**Job:** the step-up wheel between a toy robot's upper crankshaft and its speed governor.

- Fixed to a plain round 2.5 mm steel shaft, and must not slip on it.
- Drives an 8-tooth steel pinion 4.5 times as fast: module 0.4, 20°, profile shift +0.4, axis 8.8 mm away.
- Axial places from the motor's mid-plane: the governor pinion spans 2.8 to 4.3; the shaft has a stop face at 3.6; the motor plate starts at 4.5; the shaft floats 0.1 either way.
- Another gear's face is at 3.31 and overlaps this wheel's circle.
- Torque up to 15.4 N mm, at up to about 160 rpm, lightly oiled.
- 50,000 a year.

The ratio gives 36 teeth, and at 8.8 mm centres the wheel takes a −0.4 profile shift to match the pinion's +0.4. Its tip diameter comes out at 14.9 mm.

Brass C260 runs well on a steel pinion and blanks cleanly. At this volume the bore is pierced and all the teeth are blanked in the press, which is much quicker than cutting them.

I make it 0.61 mm thick. Pressed against the stop at 3.6, it ends at 4.21 and still clears the plate by 0.19 mm when the shaft floats over. Tooth load is 15.4 / 7.2 = 2.1 N, or about 30 MPa at the root with a form factor of 0.3, so a thicker wheel would gain nothing.

The 2.45 mm bore is 0.05 mm under the shaft, which stretches it by 2%, past the brass's yield. Even soft brass, which yields at about 100 MPa, then grips the shaft with some 55 MPa. At a friction of 0.1 that holds 0.1 × 55 × π × 2.5² / 2 × 0.61 = 33 N mm, twice the 15.4 it has to carry. The web is plain.

The part in build123d (millimetres):

```python
"""Second gear. z = 0 is its face on the shaft's stop, 3.6 from the motor's mid-plane; z runs toward the motor plate."""

import functools
import math
from build123d import *

GRIP = 0.05  # interference of a press fit
MODULE = 0.4
SECOND_TEETH = 36
SHIFT = 0.4
BACKLASH = 0.04
PINION_ADDENDUM = 1.3  # modules, which leaves a land on the tips
SHAFT_D = 2.5
WHEEL_T = 0.61


def polar(radius, angle):
    return Vector(radius * math.cos(math.radians(angle)), radius * math.sin(math.radians(angle)))


@functools.cache
def gear(teeth, shift):
    """An involute gear's outline, 20 degrees, with a tooth on x."""
    pitch, pressure = MODULE * teeth / 2, math.radians(20)
    base, tip, root = pitch * math.cos(pressure), pitch + MODULE * min(1 + shift, PINION_ADDENDUM), pitch - MODULE * (1.25 - shift)
    thick = MODULE * (math.pi / 2 + 2 * shift * math.tan(pressure)) - BACKLASH

    def half(r):
        roll = math.acos(min(base / r, 1))
        return math.degrees(thick / 2 / pitch + math.tan(pressure) - pressure - math.tan(roll) + roll)

    low, step = max(base, root), 360 / teeth
    flank = [low, (low + tip) / 2, tip]
    with BuildLine() as tooth:
        for side in (-1, 1):
            ThreePointArc(*[polar(r, side * half(r)) for r in flank])
            if low > root:
                Line(polar(root, side * half(low)), polar(low, side * half(low)))
        Line(polar(tip, -half(tip)), polar(tip, half(tip)))
        Line(polar(root, half(low)), polar(root, step - half(low)))
    with BuildSketch() as sketch:
        make_face([edge.rotate(Axis.Z, k * step) for k in range(teeth) for edge in tooth.edges()])
    return sketch.sketch


with BuildPart() as wheel:
    with BuildSketch():
        add(gear(SECOND_TEETH, -SHIFT))
        Circle((SHAFT_D - GRIP) / 2, mode=Mode.SUBTRACT)
    extrude(amount=WHEEL_T)

result = wheel.part
```
